- The pin joins a pair of push rods to a lug, in the drive of a prosthetic knee. One sits at each end of the rods.
- Measured along the pin from the middle of the lug: the lug reaches to ±9 mm and has a 7.97 mm bore that grips the pin.
- A rod runs on each side, from 9.3 to 14.3 mm, on a PTFE-lined bush of 8.04 mm bore.
- The rods must not slide off. Side plates stand at ±29 mm.
- Load: up to 1.75 kN from each rod, pushing or pulling, while the rods swing at every stride.
- Greaseless, closed in, some dust.
- 200 a year.

Two things decide this pin: bending beside the lug, and wear under the bushes. Each rod pulls at its middle, 2.8 mm outside the lug, so 1750 N × 2.8 mm / 50.3 mm³ = 97 MPa in an 8 mm pin. That is low for steel. The bush sees 1750 / (8 × 5) = 44 MPa, which a lined bush bears if the pin is hard and smooth.

So it is turned from 16MnCr5, case-hardened and ground to 8 mm over its whole length; one diameter serves both the press fit and the bushes.

Grooves of 6 mm diameter and 0.8 mm width, for standard E-clips, start at ±14.6 mm. That leaves each rod about 0.6 mm of end play between lug and clip. The pin ends at ±17 mm, so 1.6 mm of steel stands outside each groove to back the clip. Both ends have a 0.5 mm chamfer to start them in the lug.

The model, in CadQuery:

```python
"""Rod pin."""

import cadquery as cq

SIDES = (-1, 1)
PIN_D = 8
ROD_PIN_HALF = 17
CLIP_Y = 14.6
CLIP_D = 6
CLIP_W = 0.8


def pin(d, z0, z1, edge=0.5):
    return (
        cq.Workplane("XY", origin=(0, 0, z0))
        .circle(d / 2)
        .extrude(z1 - z0)
        .faces("|Z")
        .edges()
        .chamfer(edge)
    )


part = pin(PIN_D, -ROD_PIN_HALF, ROD_PIN_HALF)
for s in SIDES:  # grooves for DIN 6799 size 6
    groove = (
        cq.Workplane("XY", origin=(0, 0, s * CLIP_Y))
        .circle(5)
        .circle(CLIP_D / 2)
        .extrude(s * CLIP_W)
    )
    part = part.cut(groove)

result = part
```
